Design the front shell of an LC fibre plug, with its latch; 1,000,000 a year, V-0 plastic, −20 to 70 °C, no melt above 330 °C. Distances run back from the nose face. It enters a 4.69 mm port as a 4.47 mm square, with a 3.1 mm nose bore 3.4 deep. The latch's root stands 5.65 above the square's underside, as the port expects. Latch ears are 4.3 wide and 5.05 above the axis, with backs at 8.5 to 8.7; they drop 0.8 mm to release and hold a 50 N pull. A trigger presses the latch from 6.95 above the axis, at 13. Inside, a ferrule carrier (2.8 mm hexagon; cone at 30° to the axis, 1.9 across at 3.15) is sprung forward with 5 to 7 N and retreats 2 mm. From behind comes a square spigot, 3.54 mm at 12.05 and 3.45 at its end at 7.1, with a barb on each side: 4.4 across the crests, 1.6 high, from 8.4 to 9.4.

The latch has to spring, the shell has to swallow a barbed spigot, and the walls are thin. I mould both in one piece in flame-retardant PA6, which flows well; PEI's melt is too hot. The halves part sideways, so latch, slot and windows are side profiles.

Nylon needs a deep arm: mine is 3.25 wide and at least 1.2 deep up to the ears' ramps. Its slot starts under the root, and a 0.3 dip in the roof makes room for it. The slot is 0.41 high at 6, where the arm sinks about 0.3 as the ears drop 0.8. It narrows to 0.2 at the root, so its steel is a replaceable insert. The ears' backs lean 12°, which turns part of the pull downward and works against the latch folding up; past about 14° the pull would start to push the latch free.

An arm 1.0 deep, with backs at 8°, would bear only about 32 N at 70 °C, short of the 50, and a deeper arm alone about 39. The pull meets the backs at the edge of the port's ledge, 4.25 above the axis. That is 1.36 above my arm's centre at its weakest, less 0.78 for the lean: a lever of 0.58. Pull over area plus moment over section modulus then gives 1 / 3.98 + 0.58 / 0.81 = 0.97 MPa for each newton. The shallower arm has 1 / 3.33 + 0.74 / 0.57 = 1.60, so mine bears about 32 × 1.60 / 0.97 = 53 N. The margin is thin, and a sample latch must hold 50 N at 70 °C before the production mould is cut. The deeper arm also takes about half as much force again to press, and its surface stretches by about 4%, which is near the limit for dry PA6. So the sample must survive pressing when dry and at −20 °C too.

The pocket is 3.6 square just inside its chamfered mouth, leaving walls of 0.44. Each barb bites 0.42 into a window 1.1 × 1.9. Slits 1.6 to 1.8 wide in roof and floor, open to the rear, let the side walls spread over the barbs. In front of them a closed ring carries the cone seat and the start of a 3.05 hexagon, so the carrier floats but can't spin. The gate sits there, in a 0.1 recess clear of the port.

CAD program (FreeCAD, mm):

```python
"""Housing."""

import FreeCAD as App
import Part
from FreeCAD import Vector
from math import cos, radians, sin, tan

frame, frame_r = 4.47, 0.4
top = frame / 2
nose_d, nose_depth, nose_r = 3.1, 3.4, 0.3
catch_x, ear_w, ear_z = 8.6, 4.3, 5.05
catch_lean, foot_x, arm_end = 12, 8.64, 8.7  # the lean turns part of a pull downward; it runs on below the port's ledge
latch_w, tail_w, root_z = 3.25, 2.3, 5.65 - top
ferrule_out = 4.95
tip_x = catch_x - 10.4
housing_l, core_draft = 11.9, 0.5
root_x, bend_x, ramp_x, knee_x, latch_end = 1.2, 4.5, 6.5, 11.5, 13.4
hinge_x, root_gap, latch_belly = 3.0, 0.2, (6.0, 2.35)  # the arm hangs into its slot, to be 1.2 deep
dip_z, dip_x, dip_end = top - 0.3, 6.0, 7.0
hinge_gap, latch_angle, latch_t, tail_t, latch_tip_z, latch_tip_r = 0.5, 14, 0.65, 1.4, 6.45, 0.4
tail_ramp, tail_rise, ear_land = 0.4, 0.45, 0.4
window_x, window_l, window_h, window_r = 9.4, 1.1, 1.9, 0.15  # its rear edge holds the barb
throat_d, seat_af, seat_corners = 2.4, 3.05, 3.45
pocket_x, pocket_w, pocket_r = 6.8, 3.6, 0.5
slit_x, slit_w = 5.0, 1.6  # in roof and floor: they let the side walls spread over the barbs
gate_x, gate_recess_l, gate_recess = 3.8, 1.0, 0.1  # keeps the gate's scar under the sliding floor
barrel_x, barrel_nose_d, cone_angle = tip_x + ferrule_out, 1.9, 30
lead_in = 0.1


def slope(degrees):
    return tan(radians(degrees))


def polygon_face(points):
    return Part.Face(Part.makePolygon(points + points[:1]))


def turned(*points):
    """A solid of revolution about x, from (x, diameter) round its section."""
    section = [Vector(x, 0, d / 2) for x, d in points]
    return polygon_face(section).revolve(Vector(0, 0, 0), Vector(1, 0, 0), 360)


def lines(*points):
    """Edges through these (x, z) points."""
    return Part.makePolygon([Vector(x, 0, z) for x, z in points]).Edges


def tangent_arc(start, direction, end):
    """An arc between two (x, z) points that leaves the first along a unit vector."""
    start, direction, end = [Vector(x, 0, z) for x, z in (start, direction, end)]
    chord = end - start
    halfway = direction + chord / chord.Length
    middle = start + halfway * (chord.Length / halfway.dot(halfway))
    return Part.Arc(start, middle, end).toShape()


def prism(edges, width):
    """A solid from its outline in the XZ plane, with half its width on each side."""
    face = Part.Face(Part.Wire(edges))
    face.translate(Vector(0, -width / 2, 0))
    return face.extrude(Vector(0, width, 0))


def cone_x(d):
    """Where the ferrule carrier's cone, and so its seat, has this diameter."""
    return barrel_x + (d - barrel_nose_d) / 2 / slope(cone_angle)


def coned_hexagon(af, nose, end):
    """The seat for the ferrule carrier: a hexagon with a cone in front."""
    start = cone_x(nose)
    r = af / 2 / cos(radians(30))
    corners = [Vector(start, r * cos(radians(a)), r * sin(radians(a))) for a in range(0, 360, 60)]
    hexagon = polygon_face(corners).extrude(Vector(end - start, 0, 0))
    return hexagon.common(
        turned((start, 0), (start, nose), (cone_x(seat_corners), seat_corners), (end, seat_corners), (end, 0))
    )


def under_latch(x, above=0.0):
    """A point on the latch's sloping underside, or above it."""
    return x, top + hinge_gap + (x - bend_x) * slope(latch_angle) + above


def nose_recess():
    return turned((0, 0), (0, nose_d), (nose_depth, nose_d), (nose_depth, throat_d), (cone_x(throat_d), throat_d), (cone_x(throat_d), 0))


def rounded_square(x, width, radius):
    side = width / 2
    centre = side - radius
    middle = centre + radius * cos(radians(45))
    edges = []
    for angle in (0, 90, 180, 270):
        line = Part.makeLine(Vector(x, side, -centre), Vector(x, side, centre))
        corner = Part.Arc(Vector(x, side, centre), Vector(x, middle, middle), Vector(x, centre, side)).toShape()
        for edge in (line, corner):
            edges.append(edge.rotated(Vector(0, 0, 0), Vector(1, 0, 0), angle))
    return Part.Wire(edges)


def drafted_square(width, radius, depth, draft):
    """A rounded square that narrows from the rear into the housing."""
    inset = depth * slope(draft)
    rear = rounded_square(housing_l, width, radius)
    front = rounded_square(housing_l - depth, width - 2 * inset, radius - inset)
    return Part.makeLoft([rear, front], True, True)


def housing_cavity():
    pocket = drafted_square(pocket_w, pocket_r, housing_l - pocket_x, core_draft)
    mouth = drafted_square(pocket_w + 2 * lead_in, pocket_r + lead_in, 2 * lead_in, 45)
    slit = polygon_face([
        Vector(slit_x, -slit_w / 2, -top),
        Vector(housing_l, -slit_w / 2 - lead_in, -top),
        Vector(housing_l, slit_w / 2 + lead_in, -top),
        Vector(slit_x, slit_w / 2, -top),
    ]).extrude(Vector(0, 0, frame))
    slit_end = [e for e in slit.Edges if e.BoundBox.ZLength > top and e.BoundBox.XMax < slit_x + lead_in]
    slit = slit.makeFillet(frame_r, slit_end)
    return pocket.multiFuse([mouth, coned_hexagon(seat_af, throat_d, pocket_x), slit])


housing = Part.makeBox(housing_l, frame, frame, Vector(0, -top, -top))
housing = housing.makeFillet(frame_r, [e for e in housing.Edges if e.BoundBox.XLength > top])
housing = housing.makeFillet(nose_r, [e for e in housing.Edges if e.BoundBox.XMax < nose_r])

# Latch: root and springy arm
foot = under_latch(foot_x, latch_t)
arm = prism(
    lines((hinge_x, dip_z + root_gap), (hinge_x, top), (root_x, top), (root_x, root_z - frame_r))
    + [tangent_arc((root_x, root_z - frame_r), (0, 1), (root_x + frame_r, root_z))]
    + lines((root_x + frame_r, root_z), (bend_x - latch_t, root_z))
    + [tangent_arc((bend_x - latch_t, root_z), (1, 0), under_latch(ramp_x, latch_t))]
    + lines(
        under_latch(ramp_x, latch_t),
        foot,
        (arm_end, foot[1] - (arm_end - foot_x) / slope(catch_lean)),
        under_latch(arm_end),
        latch_belly,
        (hinge_x, dip_z + root_gap),
    ),
    latch_w,
)

# The slot's round end, and the dip that takes the pressed arm: cut first, as the arm hangs into it
slot_end = Part.Arc(
    Vector(hinge_x, 0, dip_z + root_gap),
    Vector(hinge_x - root_gap / 2, 0, dip_z + root_gap / 2),
    Vector(hinge_x, 0, dip_z),
).toShape()
dip = prism(
    lines((hinge_x, dip_z), (dip_x, dip_z), (dip_end, top), (hinge_x, top), (hinge_x, dip_z + root_gap)) + [slot_end],
    frame,
)
housing = housing.cut(dip).fuse(arm)

# Tail, with the bead that the trigger presses
bead_x = latch_end - 2 * latch_tip_r
tail = prism(
    lines(
        (bead_x, latch_tip_z),
        under_latch(bead_x, tail_t),
        under_latch(ramp_x + tail_ramp, tail_t),
        under_latch(ramp_x, latch_t),
        under_latch(ramp_x),
        under_latch(knee_x),
        under_latch(latch_end, tail_rise),
        (latch_end, latch_tip_z),
    )
    + [tangent_arc((latch_end, latch_tip_z), (0, 1), (bead_x, latch_tip_z))],
    tail_w,
)
housing = housing.fuse(tail)

# Ears: a ramp in front, the catch behind
ears = prism(
    lines(
        under_latch(ramp_x, latch_t),
        foot,
        (foot_x - (ear_z - foot[1]) * slope(catch_lean), ear_z),
        (catch_x - ear_land, ear_z),
        under_latch(ramp_x, latch_t),
    ),
    ear_w,
)
housing = housing.fuse(ears).removeSplitter()

housing = housing.cut(nose_recess()).cut(housing_cavity())

window = Part.makeBox(window_l, frame, window_h, Vector(window_x - window_l, -top, -window_h / 2))
window = window.makeFillet(window_r, [e for e in window.Edges if e.BoundBox.YLength > top])
gate = Part.makeBox(gate_recess_l, frame, 2 * gate_recess, Vector(gate_x - gate_recess_l / 2, -top, -top - gate_recess))

result = housing.cut(window).cut(gate)
Part.show(result)
```
